A robot's bell-shaped plastic skirt, 5 kg in all, has to be fixed round the rim of its round base plate. The skirt is bonded to this part first and then lowered over the chassis with it. From there only tools from below reach the joint: six M5 screws on a radius of 243 mm, at 30, 90 and 150 degrees to each side of the front. They pass through slots in the plate, 11 mm long along the rim and 7 mm wide across it, so that they can follow their nuts. At the plate's height the skirt's inner radius is 255 mm, but formed skirts come out up to 1 mm larger or smaller. Strips behind the skirt's two side seams end 20 mm above the plate and should stand on this part. Knocks reach 100 N. The floor is mopped. 150 a year.

The skirt needs an upright face to glue to, and the base a flat one to screw to, so this is an angle of 20 by 20 by 2, rolled with one leg inward. The upright leg is 20 high, just where the seam strips end.

A closed hoop could not follow a skirt that is 1 mm off in radius, since the circumference changes by 6.3 mm. I leave the hoop open over 8 degrees, about 36 mm, and it springs to size. The gap lies midway between two screws and clear of the side seams.

The outer radius is 254.85, which leaves 0.15 mm for the adhesive. Six 6.4 mm holes take clinch nuts, because nobody can hold a loose nut inside a closed skirt. Mild steel rolls well, and zinc plating guards it against mop water.

The part in FreeCAD (millimetres):

```python
"""Skirt ring."""

import math
import FreeCAD as App
import Part
from FreeCAD import Vector

RING_R, RING_LEG, RING_T, RING_SCREW_R, RING_SCREWS = 254.85, 20, 2, 243, 6
RING_START, RING_TURN = 124, 352  # degrees; the hoop is left open, so that it springs to the skirt's size


def level(turn):
    """The level direction so many degrees round from the front, toward the robot's left."""
    return Vector(math.sin(math.radians(turn)), -math.cos(math.radians(turn)), 0)


def drill(piece, holes):
    """Through holes in the piece, from (place, size) pairs."""
    return piece.cut([Part.makeCylinder(size / 2, 40, Vector(x, y, -20)) for (x, y), size in holes])


CLINCH = {4: (5.4, 7.9, 2), 5: (6.4, 8.7, 2), 6: (8.7, 11, 4)}  # self-clinching nuts: hole, diameter, height
RING_HOLES = [
    (RING_SCREW_R * math.cos(2 * math.pi * i / RING_SCREWS), RING_SCREW_R * math.sin(2 * math.pi * i / RING_SCREWS))
    for i in range(RING_SCREWS)
]

profile = [(RING_R - RING_LEG, 0), (RING_R, 0), (RING_R, RING_LEG), (RING_R - RING_T, RING_LEG), (RING_R - RING_T, RING_T), (RING_R - RING_LEG, RING_T)]
points = [level(RING_START) * r + Vector(0, 0, z) for r, z in profile]
ring = Part.Face(Part.makePolygon(points + points[:1])).revolve(Vector(0, 0, 0), Vector(0, 0, 1), RING_TURN)
ring = drill(ring, [(at, CLINCH[5][0]) for at in RING_HOLES])

result = ring
Part.show(result)
```
